When a carriage is taken off its rail, its loaded balls would fall out. Each row needs something to hold it in, which must stay in place, touching nothing, while the carriage runs.

Take the carriage's centre as origin, x along the rail, y to the side. A row of 4 mm balls has its centres at y = 22.5. Behind it the rail has a slot 1.2 mm high, at the balls' height, with its bottom at y = 25.6. The plastic end caps' outer faces are at x = ±40. At the balls' height, the caps' sides reach out to y = 24.8 as far as x = ±38.4. Each face has a slot 0.7 mm deep and 1.2 mm high, running inwards from the side to a 1.2 mm hole at y = 10.5 that goes 3.7 mm deep and is countersunk at 90° to 3.6 mm at the face. Plates cover the caps' faces afterwards.

Four rows per carriage make 12,000 a year. Fitting is by hand, from the side. Grease and light dust.

A 1.2 mm slot beside moving balls leaves room for little more than a wire. I use 0.6 mm wire with its centre at y = 25.1. That leaves 0.3 mm to the balls, 0.2 mm to the slot's bottom and 0.3 mm above and below. Off the rail, a ball can move out by 0.3 mm before the wire stops it.

The wire runs the carriage's whole length, turns in across both caps' outer faces and ends in hooks that point back into the holes. Its end arms are centred at x = ±39.6, so they lie just under the caps' faces and the plates shut them in. No screw or clip is needed. But the caps' slots and holes, at 1.2 mm wide, let the wire drop by 0.3 mm and rub on the side of the rail's slot, or slip out by as much and rub on its bottom. So I ask the caps' designer to narrow both to 0.8 mm. That leaves the wire 0.1 mm of play each way, and keeps it about 0.2 mm from the sides of the rail's slot and 0.1 mm from its bottom. The countersinks must stay 3.6 mm wide, to clear the hooks' bends.

It has to spring open over the caps and close again, so it is stainless spring steel 301, bent cold from hard wire. All bends share one 1.2 mm centre-line radius, so one bending tool makes them.

CAD program (build123d, mm):

```python
"""Ball retainer. Wire that keeps a loaded row in the slider while it is off the rail"""

from build123d import *

WIRE_D, WIRE_Y, WIRE_BEND_R, HOOK_Y, HOOK_L = 0.6, 25.1, 1.2, 10.5, 3  # ball retainer
SLIDER_L = 60
CAP_T = 10
HOOK_SLOT_H = 0.7
CAP_X = SLIDER_L / 2
PLATE_X = CAP_X + CAP_T
WIRE_X = PLATE_X - HOOK_SLOT_H + WIRE_D / 2


def symmetric(half):
    """A whole outline from its right half, listed from the bottom up."""
    return [*half, *((-y, z) for y, z in reversed(half))]


with BuildPart() as retainer:
    with BuildLine() as path:
        FilletPolyline(*symmetric([(WIRE_X - HOOK_L, HOOK_Y), (WIRE_X, HOOK_Y), (WIRE_X, WIRE_Y)]), radius=WIRE_BEND_R)
    with BuildSketch(Plane((WIRE_X - HOOK_L, HOOK_Y, 0), z_dir=(1, 0, 0))):
        Circle(WIRE_D / 2)
    sweep(path=path.line)

result = retainer.part
```
